One bracket, 25 a year, holds a worm gearbox and a home sensor in an antenna mast's drive. Datum: x = 0 on the output shaft, y = 0 at the gearbox's output face with the gearbox toward -y, z = 0 at the mounting floor; mm.

The output shaft is 62 above the floor. The gearbox has a 55 mm pilot and four M6 threads on a 65 mm circle at 45°. Its body reaches y = -61 and x = ±40; the motor's flange begins at x = -47. A coupling turns from y = 5.5 onward.

M4 screws come up through the floor at x = ±30, y = -22 and -66, and stand 4.5 above it. An M8 sensor lies along y at x = 0, z = 32, with its tip at y = -63.5 and 36 mm of thread behind that, held by two nuts. It reads a steel flag that turns on the shaft's end, 1 mm from the tip, and reaches 36 mm from the axis.

Torque reaction is 20 N m about the shaft; gearbox and motor weigh 2.3 kg. Dry, enclosed.

Gearbox and sensor face each other, so a single U carries both. It is laser-cut from 4 mm mild steel and folded; 90 mm of width passes the motor flange by 2 mm.

The tall leg, 105 mm, lies against the output face. It is 4 mm thick and so ends 1.5 mm before the coupling. The torque acts in the leg's own plane: at the floor 20,000 / (4 × 90² / 6) gives under 4 MPa, and across the lower screw holes it stays under 5. Its pilot hole is 55.3 mm. Only 1.5 mm of metal remains between that and the 6.6 mm screw holes, so these are drilled in a jig after cutting.

The short leg, 49 mm, stands 96 mm away over the outsides and has a 9 mm hole for the sensor, whose nuts set the gap. The floor is tapped M4, as its screws come from below where no nut could be held under the gearbox. Edges are tumbled, then zinc-plated.

CAD program (CadQuery, mm):

```python
"""Gearbox bracket. The tall leg carries the gearbox, the short one the home sensor.

Here y = 0 is midway between the outsides of the legs, 44 mm from the gearbox's output face toward -y.
"""

import cadquery as cq

CLEAR = {3: 3.4, 4: 4.5, 5: 5.5, 6: 6.6, 8: 9}
PILOT_PLAY = 0.3
BASE_T = 22
CASTOR_H = 98
CASTOR_SHIM_T = 2
DISC_T = 18
DISC_Z = BASE_T + CASTOR_SHIM_T + CASTOR_H
DISC_TOP = DISC_Z + DISC_T
GEAR_PILOT_D = 55
GEAR_PCD = 65
SLIDE_TOP = 315
ROLL_Z = DISC_TOP + 1500
ROLL_CENTRES = 1261.5
LOWER_Z = ROLL_Z - ROLL_CENTRES
LOWER_AXIS = LOWER_Z - SLIDE_TOP
BRACKET_W, BRACKET_T, BRACKET_BEND, BRACKET_L, BRACKET_LEGS = 90, 4, 4, 96, (105, 49)
BRACKET_SCREWS = [(x, y) for x in (-30, 30) for y in (-22, 22)]
SENSOR_DROP = 30
BOX_T = 1.5


def channel(width, legs, t, bend):
    """The section of a folded U that stands on y = 0."""
    tall, short = legs
    outer = bend + t
    return (
        cq.Workplane("YZ")
        .moveTo(-width / 2, short)
        .lineTo(-width / 2, outer)
        .tangentArcPoint((outer, -outer))
        .lineTo(width / 2 - outer, 0)
        .tangentArcPoint((outer, outer))
        .lineTo(width / 2, tall)
        .lineTo(width / 2 - t, tall)
        .lineTo(width / 2 - t, outer)
        .tangentArcPoint((-bend, -bend))
        .lineTo(-width / 2 + outer, t)
        .tangentArcPoint((-bend, bend))
        .lineTo(-width / 2 + t, short)
        .close()
    )


BRACKET_AXIS = LOWER_AXIS - BOX_T

bracket = channel(BRACKET_L, BRACKET_LEGS, BRACKET_T, BRACKET_BEND).extrude(BRACKET_W / 2, both=True)
bracket = (
    bracket.copyWorkplane(cq.Workplane("XZ", origin=(0, BRACKET_L / 2, BRACKET_AXIS)))
    .circle((GEAR_PILOT_D + PILOT_PLAY) / 2)
    .polarArray(GEAR_PCD / 2, 45, 360, 4)
    .circle(CLEAR[6] / 2)
    .cutBlind(BRACKET_T)
)
bracket = (
    bracket.copyWorkplane(cq.Workplane("XZ", origin=(0, -BRACKET_L / 2, BRACKET_AXIS - SENSOR_DROP)))
    .circle(CLEAR[8] / 2)
    .cutBlind(-BRACKET_T)
)
bracket = (
    bracket.copyWorkplane(cq.Workplane("XY"))
    .pushPoints(BRACKET_SCREWS)
    .circle(4 / 2)
    .cutBlind(BRACKET_T)
)

result = bracket
```
